If the cooling water of a diffusion pump fails, an optional thermal switch should notice it from the temperature of the cooling coil. The switch needs a flat mount on that coil.

Take the centre of the mount as datum, u sideways and v up. The switch comes in two sizes, each held by two M3 screws: at (18, 11.5) and (−18, −11.5), or at (27, 6) and (−27, −6). Screws enter from the front.

Behind the mount, two turns of 6 mm stainless water tube with a 0.6 mm wall cross almost level, at about v = 6 and v = 18.6. They curve away round a body of 76 mm diameter, so they touch a flat back only near the middle. They are the only support, and the only path for heat. Once the tubes are in place, their sides and backs can't be reached.

The mount stays on the pump through vacuum brazing. One per pump, 400 a year.

The mount is a flat disc, laser cut from 3 mm sheet. The thickness gives the M3 threads six turns, and the flat front suits either switch.

The wider screw pair is 55.3 mm apart. A 63 mm disc leaves (63 − 55.3 − 3) / 2 = 2.3 mm of metal outside those holes.

Only the front can be reached, so the disc is welded to the coil through two slots, each 25 × 5 mm. They are centred at v = 4 and v = 18.5, so each opens onto one of the turns near the middle, where the tube touches. The welds carry the plate and lead the coil's heat into it. Between the slots 9.5 mm of metal remains, and the screw holes stay more than 6 mm away from them.

Using 304L matches the tube for welding and stands the slow cooling after brazing. Two 6 mm rings are scribed on the front, 0.3 mm deep.

The part in FreeCAD (millimetres):

```python
"""Switch plate. Welded to the coil through its slots; M3 holes take the optional cooling-fail switch."""

import FreeCAD as App
import Part
from FreeCAD import Vector

PLATE_D = 63
PLATE_T = 3
PLATE_SLOT, PLATE_SLOTS = (25, 5), [(0, 18.5), (0, 4)]
PLATE_HOLES = [(s * u, s * v) for s in (1, -1) for u, v in ((18, 11.5), (27, 6))]
PLATE_RING_D, PLATE_RINGS, SCRIBE_W, SCRIBE_DEEP = 6, [(23, -1), (-23, 1)], 0.2, 0.3


def tube(d, wall, length):
    return Part.makeCylinder(d / 2, length).cut(Part.makeCylinder(d / 2 - wall, length))


def slot(length, width, height):
    r = width / 2
    x = length / 2 - r
    wire = Part.Wire([
        Part.LineSegment(Vector(-x, -r, 0), Vector(x, -r, 0)).toShape(),
        Part.Arc(Vector(x, -r, 0), Vector(x + r, 0, 0), Vector(x, r, 0)).toShape(),
        Part.LineSegment(Vector(x, r, 0), Vector(-x, r, 0)).toShape(),
        Part.Arc(Vector(-x, r, 0), Vector(-x - r, 0, 0), Vector(-x, -r, 0)).toShape(),
    ])
    return Part.Face(wire).extrude(Vector(0, 0, height))


cuts = [slot(*PLATE_SLOT, PLATE_T).translated(Vector(u, v, 0)) for u, v in PLATE_SLOTS]
cuts += [Part.makeCylinder(3 / 2, PLATE_T, Vector(u, v, 0)) for u, v in PLATE_HOLES]
cuts += [
    tube(PLATE_RING_D + SCRIBE_W, SCRIBE_W, SCRIBE_DEEP).translated(Vector(u, v, PLATE_T - SCRIBE_DEEP))
    for u, v in PLATE_RINGS
]

result = Part.makeCylinder(PLATE_D / 2, PLATE_T).cut(cuts)
Part.show(result)
```
